The roll joint of a robot's forearm is driven by a servo motor through spur gears. This is the first gear, on the motor. Distances count from the motor's flange face.

- Motor shaft: 26 mm across, ending at 42 mm, with a socket 15 mm wide and 30 deep in its end. A hole of 5 mm crosses shaft and socket at 24 mm.
- Mating wheel: module 1.5, 103 teeth, 20 degrees, profile shift -0.4, teeth from 44 to 65 mm, axis 86.33 mm away.
- Torque: 17 Nm continuous, 32 Nm at peak, in both directions.
- The motor is fitted with the gear already on it, through a hole of 40 mm.
- It runs in oil at up to 2,000 rpm, and 1,000 are needed a year.

The centre distance and the wheel leave room for 12 teeth. Their root circle is only 15.5 mm across, so the gear can't be bored to fit over a 26 mm shaft. It has a shank instead, 14.97 mm across and 29 long, that goes into the socket until the teeth's end face meets the shaft.

Retaining compound fills the fit, and a 5 mm pin crosses it. If the pin alone carried the peak, it would see 32,000 / 14.97 = 2.1 kN at each of two sections, or 109 MPa in shear.

The shank's hole is 5.3 mm, drilled before hardening. The two holes can't be reamed in line once the shank is hard, and if both were 5 mm, an offset of a few hundredths of a millimetre would already block the pin. With the play they may stand (5.3 - 5) / 2 = 0.15 mm apart. The pin sits tight in the shaft alone and backs up the compound, which carries the peak over some 1,250 mm2 at 32,000 / (7.5 x 1,250) = 3.4 MPa, where such compounds bear about 20.

Twelve teeth at 20 degrees would be undercut; a profile shift of +0.4 prevents that and matches the wheel's -0.4. The teeth are 24 mm wide and overlap the wheel on both sides.

The tooth force is 32 / 0.009 = 3.6 kN at peak, so the steel is 16MnCr5, hobbed and case hardened. Only the shank is ground afterwards.

CAD program (OpenSCAD, mm):

```openscad
// Motor pinion.

$fn = 96;

shaft_length = 42;  // of the medium motor
PINION_SOCKET = [15, 30];
CROSS_PIN_Z = 24;

// PINION_4
module_size = 1.5;
teeth = 12;
shift = 0.4;
width = 24;
pressure = 20;
BACKLASH = 0.02;  // of the module, off each gear's teeth

TEETH_START = shaft_length;
PINION_SHANK = PINION_SOCKET[0] - 0.03;
PIN_HOLE = 5.3;  // drilled before hardening, with play for the 5 mm pin, which sits tight in the shaft alone

tip_radius = module_size * (teeth / 2 + 1 + shift);
root = tip_radius - 2.25 * module_size;
base = module_size * teeth / 2 * cos(pressure);
flank_steps = 12;
eps = 0.05;

function polar(radius, angle) = radius * [cos(angle), sin(angle)];

// Involute function, in degrees
function inv(angle) = tan(angle) * 180 / PI - angle;

thickness = (90 + (2 * shift * tan(pressure) - BACKLASH) * 180 / PI) / teeth + inv(pressure);

// Half the angle that a tooth spans at a radius
function half(radius) = thickness - inv(acos(min(base / radius, 1)));

// One tooth on +x, with radial walls below the base circle
module tooth() {
    start = max(base, root);
    tip = tip_radius + eps;
    radii = [for (i = [0:flank_steps]) start + (tip - start) * pow(i / flank_steps, 2)];
    polygon(concat(
        [[0, 0]],
        [for (r = radii) polar(r, -half(r))],
        [for (i = [flank_steps:-1:0]) polar(radii[i], half(radii[i]))]
    ));
}

// An involute spur gear with a tooth on +x.
module toothed() {
    intersection() {
        circle(r = tip_radius);
        union() {
            circle(r = root);
            for (k = [0:teeth - 1])
                rotate(360 * k / teeth) tooth();
        }
    }
}

module shank() {
    rotate_extrude()
        polygon([
            [0, 13], [7, 13],
            [PINION_SHANK / 2, 14.5],
            [PINION_SHANK / 2, TEETH_START + 1],  // runs into the toothed part
            [0, TEETH_START + 1]
        ]);
}

difference() {
    union() {
        shank();
        translate([0, 0, TEETH_START])
            linear_extrude(height = width) toothed();
    }
    // cross pin
    translate([-8, 0, CROSS_PIN_Z])
        rotate([0, 90, 0])
            cylinder(d = PIN_HOLE, h = 16);
}
```
